Operators of a small milling machine push workpieces against a removable stop on the bed before clamping them. Design that stop. One is needed a year.

Datum: the bed's top surface, on the axis of the stop's hole.

- The hole is threaded M8, 14.5 mm deep, in a 20 mm aluminium bed.
- Work touches the stop from any side, at heights up to 25 mm.
- If a clamp slips, the cutter can push the work against it with 150 N.
- A vice begins 18 mm from the axis.
- The stop is fitted and removed often, with a 4 mm tommy bar.
- It must sit square on the bed without rocking.
- Chips and oil mist reach it.

Work may arrive from any side, so the stop is round, and stud and body are turned in one piece. Free-cutting steel 11SMnPb30 suits the lathe and resists dents better than aluminium; blackening and the oil mist keep rust down.

The body is 16 mm in diameter and leaves 10 mm to the vice. It is 38 mm high. The 4.5 mm cross hole for the tommy bar is centred at 28 mm, so its lower edge at 25.75 mm stays above the contact zone.

The M8 stud is 12 mm long and can't bottom in the 14.5 mm hole. A relief, 6 mm in diameter and 2.5 mm long, ends the thread below the shoulder, so the shoulder seats flat.

At 25 mm height, 150 N makes 3.75 N m. About 470 N of screw tension keeps the stop from tipping over the edge of its 8 mm radius shoulder. If the stop were left loose, the relief would see 150 × 27.5 / 21.2 = 195 MPa, still below the yield of drawn bar.

CAD program (FreeCAD, mm):

```python
"""Work stop."""

import FreeCAD as App
import Part
from FreeCAD import Vector

RIGHT = Vector(1, 0, 0)
STOP_D = 16
STOP_H = 38
STOP_STUD = 12


def turned(profile):
    """Revolves (radius, z) corners about z."""
    points = [Vector(r, 0, z) for r, z in profile]
    section = Part.Face(Part.makePolygon(points + points[:1]))
    return section.revolve(Vector(0, 0, 0), Vector(0, 0, 1), 360)


STOP_RELIEF = (6, 2.5)
STOP_PROFILE = [(0, -STOP_STUD), (3.2, -STOP_STUD), (4, 0.8 - STOP_STUD), (4, -STOP_RELIEF[1]), (STOP_RELIEF[0] / 2, -STOP_RELIEF[1]), (STOP_RELIEF[0] / 2, 0),
                (STOP_D / 2, 0), (STOP_D / 2, STOP_H - 1), (STOP_D / 2 - 1, STOP_H), (0, STOP_H)]

stop = turned(STOP_PROFILE)
stop = stop.cut(Part.makeCylinder(4.5 / 2, STOP_D + 2, Vector(-STOP_D / 2 - 1, 0, STOP_H - 10), RIGHT))  # for a tommy bar

result = stop
Part.show(result)
```
